- Seals a three-core lead where it leaves a servo's ABS case, and keeps a tug off the solder joints.
- Datum: the lead's axis, in the middle of the wall.
- Notch in the wall: 6.6 wide at its open lower side, 6.5 at the top, up to z 1.5; wall 1.45 thick. The wall's lower edge is at z -1.75.
- A cover closes the notch from below. Its lip reaches z -1.43 at the wall's inner face. Under the wall itself runs a groove with its floor at z -1.95, and in it a silicone sealing ring of 0.7 mm cord.
- Cores: three, PVC insulated, 1.2 mm each, side by side.
- Outside, stay within 5 mm of the wall and 2 mm above the axis, because the servo is tilted through a close cut-out. Inside, up to 3 mm above the axis.
- Spray, mud, traces of oil; 0 to 40 °C; 100,000 a year.

Water would run along the grooves between three cores in one shared hole, so each core gets its own, 1.05 mm for a 1.2 mm core, at 1.7 mm pitch. That leaves 0.65 mm of rubber between them.

The plug part is 7.5 mm wide and 3.4 mm high, larger than the notch by 0.45 mm on each side and at the top. The closing cover squeezes it tight, mostly through the sealing ring that crosses under it. Flanges 0.9 mm thick lie on both faces of the wall and hold it against a tug. The inner one laps the notch's top as well as its sides. The outer one laps the sides only and stops 1.55 mm above the axis, to pass the cut-out.

A 3 mm tail supports the cores where they bend and ends 3.9 mm from the wall. Nitrile stands oil. It is compression moulded, parted on the lead's axis, with three pins for the holes.

The model, in CadQuery:

```python
"""Grommet."""

import cadquery as cq

lower_seam = 5.75
seam_gap = 0.2
side_wall = 1.45  # thickness of the notched wall
groove_h = 0.52
hair = 0.05
lead_z = 7.5
exit_w, exit_z, grommet_squeeze, flange_t, flange_lap, tail_l, tail_h = 6.6, 9, 0.45, 0.9, 1.2, 3, 3
exit_pitch, exit_hole_d = 1.7, 1.05  # each core has its own tight hole in the grommet
rim_z = lower_seam - seam_gap
lower_floor = rim_z + groove_h
ON = (True, True, False)


def make_grommet():
    """Grips the lead and fills the body's notch; its origin is on the lead's axis, in the middle of the wall."""
    low, high = lower_floor - lead_z, exit_z - lead_z
    grommet = cq.Workplane(origin=(0, 0, low)).box(
        exit_w + 2 * grommet_squeeze, side_wall, high - low + grommet_squeeze, centered=ON
    )
    # The outer flange laps the notch's sides only; the inner one its top too.
    for side, foot, top in ((1, lower_seam - lead_z, high + hair), (-1, low, high + flange_lap)):
        flange = (
            cq.Workplane()
            .box(exit_w + 2 * flange_lap, flange_t, top - foot, centered=ON)
            .edges("|Y")
            .fillet(0.6)
            .translate((0, side * (side_wall + flange_t) / 2, foot))
        )
        grommet = grommet.union(flange)
    tail = (
        cq.Workplane("ZX", origin=(0, side_wall / 2 + flange_t, 0))
        .placeSketch(cq.Sketch().rect(tail_h, exit_w).vertices().fillet(1))
        .extrude(tail_l, taper=2)
    )
    holes = (
        cq.Workplane("XZ")
        .rarray(exit_pitch, 1, 3, 1)
        .circle(exit_hole_d / 2)
        .extrude(2 * tail_l, both=True)
    )
    return grommet.union(tail).cut(holes)


result = make_grommet()
```
